A wall-hung motor drive of up to 65 kg has a wet cooling-air duct along its rear. This part is the duct's rear wall, and ties the cabinet's sides to its mounting flanges.

Datum: wall face, cabinet's middle (x), lower end (z).

- Side lips, 1.5 mm thick, lie on the wall from x = ±143 outward, z 0 to 865. The side walls' inside faces are at x = ±163.5, with a 1.5 mm inside bend radius.
- Flanges, as thick, lie between the lips at z 0 to 80 and 785 to 865.
- M10 bolts at x = ±100 clamp the flanges directly, at z 12.5 and 852.5. The upper heads enter at z 832.5. A socket 24 mm across its outside must reach them all.
- Two lifting lugs, 22 mm wide, sit on the front at x = ±60, z 816 to 833.
- A fan tray passes 4.5 mm from the wall.
- Hose water gets into the laps.
- 2,000 a year.

The plate has to bridge four pieces that lie in one plane on the wall, yet leave the wall bolts free. A flat sheet does this: 323 x 865 mm, laser cut from 1.5 mm steel and spot welded to lips and flanges. It laps each side lip by 18.5 mm and ends 0.5 mm before the side's bend begins, so it lies flat.

Four notches, each 53 mm wide, bare the flanges round the bolts. The upper two are 46 mm deep and the lower two 26 mm. Their inner ends stay 13.5 mm from the nearest bolt position, so the socket, 12 mm in outside radius, has 1.5 mm to spare. Without them the plate would cover the holes in the flanges.

Between the upper notches a tongue 154 mm wide remains for the lifting lugs. Outside them, strips 31.5 mm wide hold the side lips right to the ends.

The steel is galvanised because the powder coat, applied after welding, cannot reach into the laps, where water stands.

The model, in CadQuery:

```python
"""Back plate. Notched round the wall bolts.

The origin is the middle of the rear face, at z 432.5 and 1.5 mm from the wall.
X runs along x, Y up along z, and Z out from the wall.
"""

import cadquery as cq

WIDTH = 330
HEIGHT = 865
HALF = WIDTH / 2
SHEET = 1.5
INNER = HALF - SHEET
NOTCH_X, NOTCH_WIDTH, NOTCH_Z = (-103.5, 103.5), 53, (26, 819)

plate = cq.Workplane("XY").box(
    2 * (INNER - SHEET - 0.5), HEIGHT, SHEET, centered=(True, True, False)
)

for low, high in ((-5, NOTCH_Z[0]), (NOTCH_Z[1], HEIGHT + 5)):
    notches = (
        cq.Workplane("XY", origin=(0, -HEIGHT / 2, 0))
        .pushPoints([(x, (low + high) / 2) for x in NOTCH_X])
        .rect(NOTCH_WIDTH, high - low)
        .extrude(SHEET)
        .edges("|Z")
        .fillet(1)
    )
    plate = plate.cut(notches)

result = plate
```
